Axis 1 of a robot arm needs a part that holds its reducer in the cast aluminium base and lets reducer and pulley go in from above as one unit. Origin on the axis, mm.

- Base: a 200 bore down to a ledge that is open inside 172. The ledge has eight M6 threads on a 186 circle, the first at 22.5°. Its height can be machined to suit.
- Reducer: a 113 body below a 138 flange, with twelve holes for M6 on a 125 circle, the first at 0°. The body must be centred.
- Motor: it hangs below on four pillars with M6 studs 10 long, at (22, ±60) and (54, ±48).

Peak torque is 333 N m about the axis, with up to 459 N m of tilt. The parts may be taken apart several times. 100 a year.

Reducer, base and motor all meet round one axis, so this is a ring turned from C45, then drilled, tapped and blackened. Steel lets the threads be used repeatedly, which a thin aluminium ring would not stand as well.

It is 12 mm thick, twice the M6 size. The reducer's screws, through its flange, get 10 mm of thread; the pillar studs get the same from below.

The 113 mm bore centres the reducer's body. Outside it is 199.8 mm, a tenth of clearance all round, so it drops into the base without jamming. It has a small chamfer at its lower edge.

Eight clearance holes on the 186 mm circle lie outside the reducer's flange, so the complete unit is screwed down from above. Under tilt the worst screw takes 4 x 459 / (8 x 0.186) = 1.2 kN. At 9 kN of preload and 0.15 friction, the eight hold about 1000 N m of torque, three times the peak.

The part in build123d (millimetres):

```python
"""Carrier."""

import math
from collections import namedtuple
from functools import cache
from build123d import *

PITCH = {3: 0.5, 4: 0.7, 5: 0.8, 6: 1.0, 8: 1.25, 10: 1.5, 12: 1.75}
CLEARANCE = {3: 3.4, 4: 4.5, 5: 5.5, 6: 6.6, 8: 9, 10: 11, 12: 13.5}
LEAD_IN = 0.5
SUBTRACT = Mode.SUBTRACT
AXES = {"X": Vector(1, 0, 0), "Y": Vector(0, 1, 0), "Z": Vector(0, 0, 1)}


def ring(d, count, start=0, at=(0, 0)):
    """Points on a bolt circle."""
    turns = [math.radians(start + 360 * k / count) for k in range(count)]
    return [(at[0] + d / 2 * math.cos(a), at[1] + d / 2 * math.sin(a)) for a in turns]


def tangents(circles, closed=True):
    """The straights (start, end, heading) between circles (u, v, r); r is positive where the outline turns left."""
    runs = []
    for (u0, v0, r0), (u1, v1, r1) in zip(circles, [*circles[1:], *circles[:closed]]):
        heading = math.atan2(v1 - v0, u1 - u0) - math.asin((r1 - r0) / math.hypot(u1 - u0, v1 - v0))
        right = Vector(math.sin(heading), -math.cos(heading))
        runs.append((Vector(u0, v0) + right * r0, Vector(u1, v1) + right * r1, heading))
    return runs


def chain(circles, inset=0, closed=True):
    """Lines and arcs round the circles, moved to the left by inset."""
    runs, edges = tangents([(u, v, r - inset) for u, v, r in circles], closed), []
    for k, (start, end, heading) in enumerate(runs):
        edges.append(Edge.make_line(start, end))
        onward = runs[(k + 1) % len(runs)][0]
        if (closed or k < len(runs) - 1) and (onward - end).length > 1e-6:
            edges.append(Edge.make_tangent_arc(end, (math.cos(heading), math.sin(heading)), onward))
    return edges


def outline(circles, inset=0):
    return Face(Wire(chain(circles, inset)))


def corners(points, closed=True):
    """The circles that round a polyline's corners (u, v) or (u, v, radius)."""
    circles = []
    for k, (u, v, *radius) in enumerate(points):
        if not any(radius) or not closed and k in (0, len(points) - 1):
            circles.append((u, v, 0))
            continue
        here = Vector(u, v)
        back, on = ((Vector(*points[i % len(points)][:2]) - here).normalized() for i in (k - 1, k + 1))
        middle = here + (back + on).normalized() * (radius[0] / math.sin(math.radians(back.get_angle(on)) / 2))
        circles.append((middle.X, middle.Y, math.copysign(radius[0], on.cross(back).Z)))
    return circles


def polygon(points):
    return outline(corners(points))


def oblong(u0, u1, v0, v1, radius=0):
    return polygon([(u0, v0, radius), (u1, v0, radius), (u1, v1, radius), (u0, v1, radius)])


def slots(ends, d):
    return Sketch([outline([(*a, d / 2), (*b, d / 2)]) for a, b in ends])


def across(axis, level):
    """The sketch plane square to an axis: (y, z) for X, (x, z) for Y, (x, y) for Z."""
    return {"X": Plane.YZ.offset(level), "Y": Plane.XZ.offset(-level), "Z": Plane.XY.offset(level)}[axis]


def prism(sketch, axis, start, end, mode=Mode.ADD):
    extrude(across(axis, min(start, end)) * sketch, abs(end - start), dir=AXES[axis], mode=mode)


def turned(profile, axis="Z", mode=Mode.ADD):
    """A revolve of the points (radius, level)."""
    plane = {"X": Plane(Vector(), (0, 1, 0), (0, 0, -1)), "Y": Plane.XY, "Z": Plane.XZ}[axis]
    revolve(plane * polygon(profile), Axis(Vector(), AXES[axis]), mode=mode)


Cut = namedtuple("Cut", "kind way level points size depth")


def outward(way):
    return AXES[way[1]] * (1 if way[0] == "+" else -1)


def facing(way, level=0, at=(0, 0)):
    """The place on a face that looks that way, with z out of the face."""
    return Plane(across(way[1], level).from_local_coords(at), (0, 1, 0) if way[1] == "X" else (1, 0, 0), outward(way)).location


def seats(feature, lift=0):
    """The places of the screws or pins of a feature, lift above its face."""
    return [facing(feature.way, feature.level, at) * Pos(0, 0, lift) for at in feature.points]


def hole_profile(kind, size, depth):
    r = size / 2
    if kind == "tap":
        core, drilled = r - PITCH[size] / 2, depth + 3 * PITCH[size]
        return [(r, 0), (r, -depth), (core, -depth), (core, -drilled)]
    if kind == "sink":
        head, r = 1.12 * size + 0.1, CLEARANCE[size] / 2
        return [(head, 0), (r, r - head), (r, -depth)]
    if kind == "bore":
        return [(r + LEAD_IN, 0), (r, -LEAD_IN), (r, -depth)]
    return [(r, 0), (r, -depth)]


@cache
def hole_tool(kind, size, depth):
    profile = hole_profile(kind, size, depth)
    with BuildPart() as tool:
        turned([(0, 0), *profile, (0, profile[-1][1])])
    return tool.part


def cut(*features):
    """Takes the machined features out of the piece that is being built."""
    for f in features:
        if f.kind in ("pocket", "step"):
            prism(oblong(*f.size), f.way[1], f.level, f.level - f.depth * sum(outward(f.way)), SUBTRACT)
        elif f.kind == "slot":
            prism(slots([f.points], f.size), f.way[1], f.level, f.level - f.depth * sum(outward(f.way)), SUBTRACT)
        else:
            add([place * hole_tool(f.kind, f.size, f.depth) for place in seats(f)], mode=SUBTRACT)


Reducer = namedtuple("Reducer", "nose front flange rear case output plate cup hollow shaft motor ratio grams")
REDUCER_1 = Reducer((100, 4), (113, 11), (138, 10), (113, 23), (125, 12, 6, 0), (80, 8, 8, 6, 80), 16, 81, 36, (45, 31), None, 100, 3400)


def case_points(unit, at=(0, 0)):
    return ring(*unit.case[:2], unit.case[3], at)


CARRIER_D, CARRIER_T = 200, 12
CARRIER_SCREWS = ring(186, 8, 22.5)
J1_POSTS = [(22, -60), (22, 60), (54, -48), (54, 48)]
CARRIER = {
    "reducer screws": Cut("thread", "+Z", CARRIER_T, case_points(REDUCER_1), 6, CARRIER_T),
    "motor plate screws": Cut("thread", "+Z", CARRIER_T, J1_POSTS, 6, CARRIER_T),
    "fixing holes": Cut("drill", "+Z", CARRIER_T, CARRIER_SCREWS, CLEARANCE[6], CARRIER_T),
}
CARRIER_PROFILE = [(REDUCER_1.rear[0] / 2, 0), (CARRIER_D / 2 - 1, 0), (CARRIER_D / 2 - 0.1, 1), (CARRIER_D / 2 - 0.1, CARRIER_T - 0.5),
                   (CARRIER_D / 2 - 0.5, CARRIER_T), (REDUCER_1.rear[0] / 2 + LEAD_IN, CARRIER_T), (REDUCER_1.rear[0] / 2, CARRIER_T - LEAD_IN)]


@cache
def make_carrier():
    with BuildPart() as carrier:
        turned(CARRIER_PROFILE)
        cut(*CARRIER.values())
    return carrier.part


result = make_carrier()
```
